The camera gimbal of a small drone hangs from this piece, which itself stands on four soft dampers.

Origin: the yaw motor's axis, at its mounting face; y rearward, z up.

- Yaw motor below: 13 across, three M1.4 threads on a 7.6 circle, one of them straight behind the axis; its flexible tail leaves rearward. Its base is 2.1 thick.
- Dampers: grooves 2.6 across and 1.05 wide, starting at z 0, at x ±15.4, y -7.5 and x ±11, y 24.5.
- Circuit board above: underside at z 4.2, holes for 1.4 screws, 4 long, at x ±11.8, y 5.2 and 18.5.
- Flexible circuit from that board to the three gimbal motors: passes down through this piece behind the yaw motor, within x 0 to 4, y 10 to 15.

Gimbal and camera weigh 27 g, and the craft may fall 1 m. The motor must sit true to its axis, and any flexing spoils the picture. As light as possible; 0 to 40 °C; 60,000 a year.

The dampers' grooves set the plate at 1.05, so stiffness has to come from shape. I add a rib 1.6 high on each side, between the board's posts. Polycarbonate is tough in a fall and moulds cleanly in a straight pull.

Over the motor a round pad thickens the plate to 1.5. Screws 3 long then reach 1.5 into the 2.1 base. Below, a ring 1.2 deep with a 13.1 bore centres the motor, so the screws needn't. It is open 5 wide at the rear for the tail.

Four posts of 3.2 carry the board at 4.2, with pilot holes for the 1.4 screws. The outline runs from damper to damper with at least 0.8 of material round each head, and a 15 x 11 window behind the motor lets the flexible circuit through and takes out weight where little force passes.

CAD program (FreeCAD, mm):

```python
"""Gimbal carrier. Stands on four dampers; the yaw motor hangs under it.

The origin is the craft's: the yaw axis meets the motor's mounting face at (0, -58, 45).
"""

import math
import FreeCAD as App
import Part
from FreeCAD import Vector

SIDES = (1, -1)  # left, right
DRAFT = 0.7
SEAT_PLAY = 0.1
PILOT_D = 1.1
BOSS_D = 3.2
BOARD_SCREW_L = 4
TIP_ROOM = 0.4
YAW_Y = -58
GM_R = 6.5
GM_H = 5.6
GM_PCD = 7.6
GM_SCREW_D = 1.4
RING_R = 7.7
LINK_T = 1.5
YAW_Z, PILOT_H, PILOT_LEAD = 39.4, 1.2, 8  # height and lean of a motor's pilot
CARRIER_T, DAMPERS, DAMPER = 1.05, [(15.4, -65.5), (11, -33.5)], (2.1, 2.6, 4, 1.1)  # waist, neck and head diameters, head height
BOARD_T = 0.8
GIMBAL_BOARD_Z = 49.2
GIMBAL_BOARD_SCREWS = [(x * 11.8, y) for x in SIDES for y in (-52.8, -39.5)]
CARRIER_Z = YAW_Z + GM_H


def tan(angle):
    return math.tan(math.radians(angle))


def polar(radius, angle):
    return radius * math.cos(math.radians(angle)), radius * math.sin(math.radians(angle))


def both(half):
    """A closed outline from its left half."""
    return [*half, *((-p[0], *p[1:]) for p in reversed(half))]


def rect(u0, u1, v0, v1, r=0):
    return [(u0, v0, r), (u1, v0, r), (u1, v1, r), (u0, v1, r)]


def sketch(points, level):
    """A closed wire at a height, from corners (x, y, radius)."""
    flat = [Vector(x, y, level) for x, y, r in points]
    corners = []
    for k, p in enumerate(flat):
        r = points[k][2]
        if not r:
            corners.append([p])
            continue
        a = (p - flat[k - 1]).normalize()
        b = (flat[(k + 1) % len(flat)] - p).normalize()
        turn = a.getAngle(b)
        run = r * math.tan(turn / 2)
        corners.append([p - a * run, p + (b - a).normalize() * (r / math.cos(turn / 2) - r), p + b * run])
    edges = []
    for corner, after in zip(corners, corners[1:] + corners[:1]):
        if len(corner) == 3:
            edges.append(Part.Arc(*corner).toShape())
        edges.append(Part.LineSegment(corner[-1], after[0]).toShape())
    return Part.Wire(edges)


def prism(points, start, end):
    """An outline drawn from start to end along z."""
    return Part.Face(sketch(points, start)).extrude(Vector(0, 0, end - start))


def peg(x, y, start, end, d, draft=0.0):
    """A round of diameter d at its end, which grows toward its start by the draft."""
    base, axis, length = Vector(x, y, start), Vector(0, 0, end - start), abs(end - start)
    if draft:
        return Part.makeCone(d / 2 + length * tan(draft), d / 2, length, base, axis)
    return Part.makeCylinder(d / 2, length, base, axis)


def pegs(places, *sizes):
    return [peg(x, y, *sizes) for x, y in places]


def pair(x, y):
    return [(side * x, y) for side in SIDES]


def circle_of(diameter, first=0, count=3):
    return [polar(diameter / 2, first + k * 360 / count) for k in range(count)]


(fx, fy), (rx, ry) = DAMPERS
top, eye = CARRIER_Z + CARRIER_T, DAMPER[2] / 2 + 1

plate = prism(both([(7, fy - 0.5, 3), (fx + eye, fy - eye - 0.8, 2.6), (fx + eye, fy + eye, 2.6), (rx + eye, fy + 7, 2), (rx + eye, ry + eye, 2.6), (rx - eye, ry + eye, 2), (5, ry - 1, 2)]), CARRIER_Z, top)

pilot = peg(0, YAW_Y, CARRIER_Z + 0.1, CARRIER_Z - PILOT_H, 2 * RING_R + 0.2, 1)
pilot = pilot.cut(peg(0, YAW_Y, CARRIER_Z - 2, CARRIER_Z, 2 * GM_R + SEAT_PLAY, PILOT_LEAD))
pilot = pilot.cut(Part.makeBox(5, -YAW_Y, 2, Vector(-2.5, YAW_Y, CARRIER_Z - 2)))  # open behind for the motor's tail

y0, y1 = GIMBAL_BOARD_SCREWS[0][1], GIMBAL_BOARD_SCREWS[1][1]
lean = 1.7 * tan(1)
rib = Part.makeLoft([
    sketch(rect(11.2, 12.4, y0, y1), top - 0.1),
    sketch(rect(11.2 + lean, 12.4 - lean, y0 + lean, y1 - lean), top + 1.6),
], True, True)

bosses = [peg(0, YAW_Y, CARRIER_Z + 0.5, CARRIER_Z + LINK_T, GM_PCD + 4.5, 5)]
bosses += pegs(GIMBAL_BOARD_SCREWS, top - 0.1, GIMBAL_BOARD_Z, BOSS_D, DRAFT)

carrier = plate.multiFuse([pilot, rib, rib.mirror(Vector(0, 0, 0), Vector(1, 0, 0))] + bosses).removeSplitter()

holes = pegs(GIMBAL_BOARD_SCREWS, GIMBAL_BOARD_Z + 1, GIMBAL_BOARD_Z + BOARD_T - BOARD_SCREW_L - TIP_ROOM, PILOT_D, DRAFT)
holes += pegs([p for at in DAMPERS for p in pair(*at)], CARRIER_Z - 1, top + 0.2, DAMPER[1])
holes += pegs([(x, YAW_Y + y) for x, y in circle_of(GM_PCD, 90)], CARRIER_Z - 1, top + 1, GM_SCREW_D + 0.2)
holes.append(peg(0, YAW_Y, CARRIER_Z - 1, top + 1, 3.2))
holes.append(prism(rect(-7.5, 7.5, -49, -38, 2), CARRIER_Z - 1, top + 1))

result = carrier.cut(holes).removeSplitter()
Part.show(result)
```
